Two covers close each hub motor wheel, 40,000 a year; die money is short. z runs outward from the wheel's middle.

Rim: 113 mm bore, shared with a flux ring that reaches z = 14.8, joint face at z = 19.5, recess 131 mm across out to 22.5, six M4 countersunk screws on a 120 mm circle. Bearing: 32 x 9 mm, inner face at z = 17, outer ring turning. Outside it sits a 28 x 5 mm shaft seal. The still shaft is 20 mm across on one side and 15 on the other. On the first side the bearing must be held both ways. On the second, a hub of 31.95 mm reaches 1.9 mm into the pocket from z = 13 and rests on the end face there.

Wiring inside reaches z = 25.5 between radii 23 and 46. Fork plates stand at z = 44. Each bearing takes up to 880 N, and the rotor's air gap is 0.5 mm. The wheel gets hosed.

Die money decides the main point: one casting serves both sides. Its 21 mm opening passes the larger shaft, and every cover has the circlip groove, used only where the bearing must be held both ways. The mouth of the same pocket takes the hub on the other side.

A380 is die-cast with a 3 mm wall. The dome rises to z = 32.5, which makes room for bearing and seal in line. Six low ribs stiffen it between the bearing boss and the dome's wall, and stay clear of the wiring.

Spigot, joint face, pocket and seal seat are turned in one chucking, because their common centre sets the air gap. The pocket is 31.98 mm, so the turning outer ring is pressed in. Beyond the circlip's groove, 2.7 mm of boss takes the thrust.

A groove in the spigot holds an O-ring of 1.5 mm cord in 1.2 mm of room, squeezed by 20%. It lies inside the screw circle, so the screws need no seals.

CAD program (FreeCAD, mm):

```python
"""Cover. One casting for both sides. The mouth of its bearing pocket takes a circlip on the side where the bearing is held both ways, and the 31.95 mm hub on the other."""

import math
import FreeCAD as App
import Part
from FreeCAD import Vector

HALF_WIDTH = 22.5
RIM_BORE_R, JOINT_Z = 56.5, 19.5  # one H7 bore takes the flux ring and both spigots
SCREWS = 6
SCREW_R = 60
SCREW_HOLE_D, SCREW_SINK_D = 4.5, 9  # ISO 10642 M4
COVER_R, DOME_FOOT_R, DOME_FACE_R, DOME_Z = 65.3, 55, 50, 32.5
AXLE_HOLE_R = 10.5
COVER_WALL, COVER_RIBS, RIB_W, RIB_HIGH, RIB_FILLET = 3, 6, 3, 2, 0.8
SPIGOT_R, SPIGOT_Z, SPIGOT_BORE_R = RIM_BORE_R - 0.02, 15, 53.2
ORING_Z = 17.5
GROOVE_W = 2
GROOVE_R = 55.3
BEARING_D = 32
BEARING_W = 9
BEARING_Z, BEARING_GRIP = 17, 0.02  # N7 in the cover, as the outer ring turns
BORE_CLIP_GROOVE_D = 33.7
BORE_CLIP_GROOVE_W = 1.3
SEAL_D = 28
SEAL_FLOOR_Z = 31.3
BOSS_R, BOSS_Z = 19.3, 13  # 2.7 of metal stands beyond the circlip's groove; DIN 472 asks 2.6
LEAD_IN = 0.5
X, Y, Z = Vector(1, 0, 0), Vector(0, 1, 0), Vector(0, 0, 1)


def outline(corners, across):
    """An upright face through corners (x, z), or (x, z, radius) where one is rounded, with x along across."""
    points = [across * c[0] + Z * c[1] for c in corners]
    ends, arcs = [], []
    for i, corner in enumerate(corners):
        point = points[i]
        if len(corner) == 2:
            ends.append((point, point))
            arcs.append(None)
            continue
        radius = corner[2]
        back = (points[i - 1] - point).normalize()
        ahead = (points[(i + 1) % len(points)] - point).normalize()
        half_angle = back.getAngle(ahead) / 2
        reach = radius / math.tan(half_angle)
        start, end = point + back * reach, point + ahead * reach
        middle = point + (back + ahead).normalize() * (radius / math.sin(half_angle) - radius)
        ends.append((start, end))
        arcs.append(Part.Arc(start, middle, end).toShape())
    edges = []
    for i, arc in enumerate(arcs):
        edges.append(Part.LineSegment(ends[i - 1][1], ends[i][0]).toShape())
        if arc:
            edges.append(arc)
    return Part.Face(Part.Wire(edges))


def section(corners):
    """Half the section of a round piece, in (r, z)."""
    return outline(corners, X)


CEILING_Z = DOME_Z - COVER_WALL
POCKET_FLOOR_Z = BEARING_Z + BEARING_W
BEARING_SEAT_R, SEAL_SEAT_R = (BEARING_D - BEARING_GRIP) / 2, SEAL_D / 2
COVER_DOME = [(DOME_FACE_R, DOME_Z, 2), (DOME_FOOT_R, HALF_WIDTH, 1.5)]
COVER_INSIDE = [(SPIGOT_BORE_R - 0.3, JOINT_Z, 2), (DOME_FACE_R - 1.8, CEILING_Z, 2), (BOSS_R + 0.8, CEILING_Z, 1.5)]
COVER_SPIGOT = [(SPIGOT_R, JOINT_Z), (SPIGOT_R, ORING_Z + GROOVE_W / 2), (GROOVE_R, ORING_Z + GROOVE_W / 2), (GROOVE_R, ORING_Z - GROOVE_W / 2),
                (SPIGOT_R, ORING_Z - GROOVE_W / 2), (SPIGOT_R, SPIGOT_Z + LEAD_IN), (SPIGOT_R - LEAD_IN, SPIGOT_Z), (SPIGOT_BORE_R, SPIGOT_Z)]
COVER_BORES = [(BEARING_SEAT_R + 0.2, BOSS_Z), (BEARING_SEAT_R, BOSS_Z + 0.3), (BEARING_SEAT_R, POCKET_FLOOR_Z), (SEAL_SEAT_R + 0.3, POCKET_FLOOR_Z),
               (SEAL_SEAT_R, POCKET_FLOOR_Z + LEAD_IN), (SEAL_SEAT_R, SEAL_FLOOR_Z), (AXLE_HOLE_R, SEAL_FLOOR_Z), (AXLE_HOLE_R, DOME_Z - 0.6), (AXLE_HOLE_R + 0.6, DOME_Z)]
BORE_CLIP_Z = BEARING_Z - BORE_CLIP_GROOVE_W


def cast_rib(wall_z, high, r_from, r_to):
    """A drafted rib along +X that hangs from a wall, round at tip and root."""
    root = RIB_W / 2 + high * math.tan(math.radians(10))
    half = [(RIB_W / 2, wall_z - high, RIB_FILLET), (root, wall_z, RIB_FILLET), (root + 1, wall_z), (root + 1, wall_z + 1)]
    profile = outline(half + [(-c[0], *c[1:]) for c in reversed(half)], Y)
    return profile.translated(X * r_from).extrude(X * (r_to - r_from))


def cover_ribs():
    """Low ribs under the dome, from the bearing boss to the dome's wall."""
    rib = cast_rib(CEILING_Z, RIB_HIGH, BOSS_R - 1, DOME_FACE_R)
    return [rib.rotated(Vector(), Z, k * 360 / COVER_RIBS) for k in range(COVER_RIBS)]


def screw_holes():
    """Countersunk holes, with room above for the heads to pass the foot of the dome."""
    sink_z = HALF_WIDTH - (SCREW_SINK_D - SCREW_HOLE_D) / 2
    hole = Part.makeCylinder(SCREW_HOLE_D / 2, sink_z - JOINT_Z, Vector(SCREW_R, 0, JOINT_Z))
    sink = Part.makeCone(SCREW_HOLE_D / 2, SCREW_SINK_D / 2, HALF_WIDTH - sink_z, Vector(SCREW_R, 0, sink_z))
    head = Part.makeCylinder(SCREW_SINK_D / 2, HALF_WIDTH - JOINT_Z, Vector(SCREW_R, 0, HALF_WIDTH))
    screw = hole.multiFuse([sink, head])
    return [screw.rotated(Vector(), Z, k * 360 / SCREWS) for k in range(SCREWS)]


ribs = cover_ribs()
edge = [(COVER_R - 0.3, HALF_WIDTH), (COVER_R, HALF_WIDTH - 0.3), (COVER_R, JOINT_Z + LEAD_IN), (COVER_R - LEAD_IN, JOINT_Z)]
profile = section(COVER_DOME + edge + COVER_SPIGOT + COVER_INSIDE + [(BOSS_R, BOSS_Z)] + COVER_BORES)
cover = profile.revolve(Vector(), Z, 360)
cover = cover.multiFuse(ribs).removeSplitter()
cover = cover.cut(Part.makeCylinder(BORE_CLIP_GROOVE_D / 2, BORE_CLIP_GROOVE_W, Vector(0, 0, BORE_CLIP_Z)))
for screw_hole in screw_holes():
    cover = cover.cut(screw_hole)

result = cover.removeSplitter()
Part.show(result)
```
